A rocking wheel arm turns on a fixed 20 mm pin, and this part must stop the pin from sliding out or turning with the arm. Taking the pin's axis and the outer face of its steel lug as datum, the pin has a flat-bottomed slot 3.5 mm wide, starting 0.25 mm inside the lug's face, with its flat 7 mm below the axis; the lug offers two M5 threads 18 mm below the axis and 26 mm apart, and is 52 mm wide. Bush friction turns the pin with up to 4 N m, side thrust does not reach it, the tyre's side runs 9 mm outside the lug, and the place is exposed to floor dirt; 800 a year.

Sliding and turning can both be stopped by one straight edge in the pin's slot. I use a flat plate, 44 x 21.6 x 3 mm, laser-cut from S235 and zinc plated against rust.

In the 3.5 mm slot, the 3 mm plate leaves 0.25 mm at each side, so it slides in freely and lets the pin move very little. Its top edge lies 7.2 mm below the axis, 0.2 mm off the flat. The pin can turn only until one end of its 14 mm long flat meets that edge.

Two 5.5 mm holes match the lug's threads. With low-headed M5 screws, 2.75 mm high, the stack is 5.75 mm and stays about 3 mm clear of the tyre. The plate is symmetrical left to right and top to bottom, so it fits either face out, either long edge up and on either side of the vehicle. That sets its height: at 21.6 mm the holes lie midway, 10.8 mm from each long edge, and either edge holds the pin. A height of 19 mm would be enough for the screws, but would leave only 8.2 mm below the holes. Screwed on upside down, such a plate reaches only 0.2 mm into the slot, which the 0.25 mm play of its screws can take up, and the pin is free to turn and slide out towards the tyre. The lower edge lies 28.8 mm below the axis, still on the lug, which runs 39 mm down to the floor plate.

The model, in CadQuery:

```python
"""Keeper."""

import cadquery as cq

PIVOT_D = 20
KEEPER_W = 44
KEEPER_H = 21.6  # puts the holes midway, so that either long edge holds the pin
KEEPER_T = 3
KEEPER_PITCH = 26
KEEPER_DROP = 18
KEEPER_BITE = 3
CLEAR = {3: 3.4, 4: 4.5, 5: 5.5, 6: 6.6, 8: 9}

SIDES = (1, -1)  # right, left
KEEPER_SCREWS = [(s * KEEPER_PITCH / 2, -KEEPER_DROP) for s in SIDES]

keeper = (
    cq.Workplane("XY")
    .center(0, KEEPER_BITE - PIVOT_D / 2 - 0.2 - KEEPER_H / 2)
    .rect(KEEPER_W, KEEPER_H)
    .extrude(KEEPER_T)
    .edges("|Z")
    .fillet(3)
    .faces(">Z")
    .workplane(origin=(0, 0, 0))
    .pushPoints(KEEPER_SCREWS)
    .hole(CLEAR[5])
)

result = keeper
```
